In a fast shaker, a rod links a crank pin, 17 mm off its shaft and free at one end, to a wrist pin 98 mm away, and carries 1,200 N in push and pull 35 times a second. Along the pins, from the mid-plane of the wrist pin, the crank end takes a sealed ball bearing of 32 mm outside from -4 to +6 mm, with the crank's web at +10 mm, and the wrist end a needle bearing of 16 mm outside and 14 mm width, centred. The wrist end swings 10 degrees each way in a pocket 18 mm wide and 31 mm across, open 24 mm below the pin and closed 15 mm above it; the crank end has 26 mm of room round its pin, and 300 rods are needed a year.

The rod's own mass adds to the shaking force, so it should be light. Milled from 7075-T6 plate it weighs about 75 g; steel would weigh nearly three times as much.

The crank pin is free at one end, so both eyes can be closed rings and no split cap is needed. The rod is 15 mm thick, which leaves 1.5 mm on each side in the pocket and 2.5 mm to the web.

The big eye has a radius of 21 mm. Its bearing is pressed in against a 1.5 mm lip and kept by a circlip on the free side. The small eye's radius is 11.5 mm, which clears the pocket's roof by 3.5 mm. Both bores are slightly under the bearings' size, to hold them when the aluminium warms up.

The shank is 14 mm wide and sees 1,200 / 210 = 6 MPa. Beside the needle bearing it is about 11 MPa, far below the fatigue strength of 7075-T6. Blends of 12 mm radius lead into the eyes.

The model, in build123d:

```python
"""Connecting rod."""

from build123d import *

HIGH = (Align.CENTER, Align.CENTER, Align.MAX)
UP = (0, 0, 1)
LEAD_IN = 0.5
LINK = 98
EYE = (12, 18.4, 32, 10)
NEEDLE = (12, 16, 14)
LINK_T, LINK_W, LINK_EYES, LINK_BLEND = 15, 14, (21, 11.5), 12
EYE_X, EYE_LIP, EYE_GROOVE = -4, 27.5, (33.7, 1.3)  # groove for DIN 472 32 x 1.2
EYE_BORE = EYE[2] - 0.025
NEEDLE_BORE = NEEDLE[1] - 0.03


def at(point, way, across=None):
    return Plane(point, x_dir=across, z_dir=way).location


def holes(points, d, deep, way=UP):
    """Holes in the piece in hand, to that depth on both sides of each point."""
    with Locations(*[at(p, way) for p in points]):
        Cylinder(d / 2, 2 * deep, mode=Mode.SUBTRACT)


with BuildPart() as rod:
    with BuildSketch() as plan:
        Rectangle(LINK_W, LINK, align=(Align.CENTER, Align.MIN))
        for y, r in zip((0, LINK), LINK_EYES):
            with Locations((0, y)):
                Circle(r)
        fillet(plan.vertices().filter_by_position(Axis.X, -LINK_W / 2 - 1, LINK_W / 2 + 1), LINK_BLEND)
    extrude(amount=LINK_T / 2, both=True)
    with Locations((0, 0, EYE_X)):  # the big end lies between a lip and a circlip; the small end floats on its pin
        Hole(EYE_LIP / 2)
        Cylinder(EYE_BORE / 2, 2 * EYE[3], mode=Mode.SUBTRACT)
        Cylinder(EYE_GROOVE[0] / 2, EYE_GROOVE[1], align=HIGH, mode=Mode.SUBTRACT)
    holes([(0, LINK)], NEEDLE_BORE, LINK_T)
    chamfer(rod.faces().sort_by(Axis.Z)[0].inner_wires().edges(), LEAD_IN)

result = rod.part
```
